- Seals a switch's metal flange against the front of a control cabinet, to IP66.
- Everything is centred on the switch's axis.
- Flange: flat, 29 mm across, with a 21.9 mm shank behind it.
- Panel hole: 22.3 to 22.7 mm; it may have a notch 3.2 mm wide that reaches 12.95 mm from the axis.
- Clamped by a collar from behind, for years, at -40 to 70 °C.
- The shank leaves 8 mm for gasket and panel together; panels go up to 6 mm.
- Must stay on the shank while the switch is carried to the panel, and be replaceable on its own.
- Should not show from the front.
- 100,000 a year.

The notch sets the width. It reaches 12.95 mm from the axis, so an outside diameter of 27.7 mm covers it with 0.9 mm of rubber to spare while the shank sits central, and still ends 0.65 mm inside the flange, out of sight. In a 22.7 mm hole the shank can sit 0.4 mm off centre, away from the notch, and then 0.5 mm of rubber is left there.

The bore is 21.4 mm, half a millimetre under the shank. The ring stretches over it and stays put until the panel clamps it, with no glue, so it can be changed alone.

One millimetre of thickness fits beside a 6 mm panel and leaves a millimetre of the shank over.

All this is flat, so nitrile sheet and a steel-rule die do the job, with bore and rim cut in one stroke. The web is 3.15 mm wide, enough to cut cleanly and to handle. Sealing at the notch and at -40 °C remains to be tested.

The part in OpenSCAD (millimetres):

```openscad
// Panel gasket.

$fn = 96;

gasket_d = 27.7;
gasket_bore = 21.4;
gasket_t = 1;

linear_extrude(gasket_t)
    difference() {
        circle(d = gasket_d);
        circle(d = gasket_bore);
    }
```
